The middle section of a small servo motor's body holds the wound stator, carries off its 19 W of heat and keeps two end pieces in line. Measured from its front face: a 46 mm spigot enters 5 mm there, and a 48 mm one enters 5 mm at the rear face, 57 mm back, each with an O-ring. The steel stator, 48.08 mm across, lies from 18.2 to 43.4 mm and must stay tight at 100 °C. A lug just ahead of it, rounded to 3.85 mm and reaching 23.8 mm radius at 35°, sets its angle. Four M3 tie screws pass through, 23.4 mm across and 13.5 mm up or down from the axis. Four M5 socket-head screws on a 63 mm circle, at 45°, need room for heads and key behind the front face. The end pieces are 55 mm square. Longer versions will follow; 8,000 a year.

Longer versions call for a constant section cut to length, so this is a 6063-T6 extrusion, 55 mm square, sawn a little long and faced at both ends to 57 mm, since a saw cut is not square enough to keep the end pieces in line. The four 3.4 mm tie holes come with the section, which saves deep drilling; 1.3 mm of wall is left between them and the stator's bore.

The 45 mm extruded bore is opened to 46 mm in front and 48 mm behind. The step at 18.2 mm stops the stator, which slides in from the rear. Its 0.08 mm interference loses 48 × (23 − 12) × 10⁻⁶ × 80 K = 0.04 mm at 100 °C, so half remains. An 8 mm round notch, 3 mm deep in the step, takes the lug.

The corners are scooped out by 15 mm circles for 41 mm, which clears M5 heads and their key. Chamfers 1 mm long at both mouths lead the O-rings in. Each side face has two shallow flutes.

CAD program (OpenSCAD, mm):

```openscad
// Stator housing, with its front face at z = 0 and its rear toward +z.
//
// Names that end in _X are distances behind the motor's mounting face, which lies 9 mm ahead of this front face.

$fn = 96;
eps = 0.01;

SIDE = 55;
CORNER = 3;
HOUSING_X = 9;
REAR_X = 66;
LEAD_IN = 0.4;
SEAL_LEAD = 1;
M3_CLEAR = 3.4;
TIE_HOLES = [for (side = [[1, 1], [-1, 1], [-1, -1], [1, -1]]) [side[0] * 23.4, side[1] * 13.5]];
FRONT_BORE = 46;
STATOR_D = 48;
FLUTE_PITCH = 20.5;
FLUTE_W = 3.6;
FLUTE_DEPTH = 1.5;
FLUTE_ROUND = 0.5;
// room for M5 socket heads and their key
SCOOP_R = 7.5;
SCOOP_CENTRE = 24.3;
SCOOP_END_X = 50;
CLOCK_D = 8;
CLOCK_R = 19.95;
CLOCK_DEPTH = 3;
STACK_X = 27.2;
FIRST_TOOTH = 35;

length = REAR_X - HOUSING_X;
front = FRONT_BORE / 2;
rear = STATOR_D / 2;
shoulder = STACK_X - HOUSING_X;

// The extruded section: two flutes in each side, four holes for the tie screws.
module housing_profile() {
    flute_x = SIDE / 2 + FLUTE_W / 2 - FLUTE_DEPTH;
    difference() {
        offset(r = FLUTE_ROUND) offset(delta = -FLUTE_ROUND)
            difference() {
                offset(r = CORNER) square(SIDE - 2 * CORNER, center = true);
                for (x = [-1, 1], y = [-1, 1])
                    translate([x * flute_x, y * FLUTE_PITCH / 2]) circle(d = FLUTE_W);
            }
        for (p = TIE_HOLES)
            translate(p) circle(d = M3_CLEAR);
    }
}

// the stator stops on the shoulder; both mouths lead an O-ring in
module bore() {
    rotate_extrude($fn = 192)
        polygon([
            [0, -eps], [front + LEAD_IN, -eps], [front + LEAD_IN, 0],
            [front, SEAL_LEAD], [front, shoulder],
            [rear, shoulder], [rear, length - SEAL_LEAD],
            [rear + LEAD_IN, length], [rear + LEAD_IN, length + eps], [0, length + eps]
        ]);
}

difference() {
    linear_extrude(length) housing_profile();

    bore();

    // the notch that clocks the stator
    rotate(FIRST_TOOTH)
        translate([CLOCK_R, 0, shoulder - CLOCK_DEPTH])
            cylinder(d = CLOCK_D, h = CLOCK_DEPTH + eps);

    for (x = [-1, 1], y = [-1, 1])
        translate([x * SCOOP_CENTRE, y * SCOOP_CENTRE, -eps])
            cylinder(r = SCOOP_R, h = SCOOP_END_X - HOUSING_X + eps);
}
```
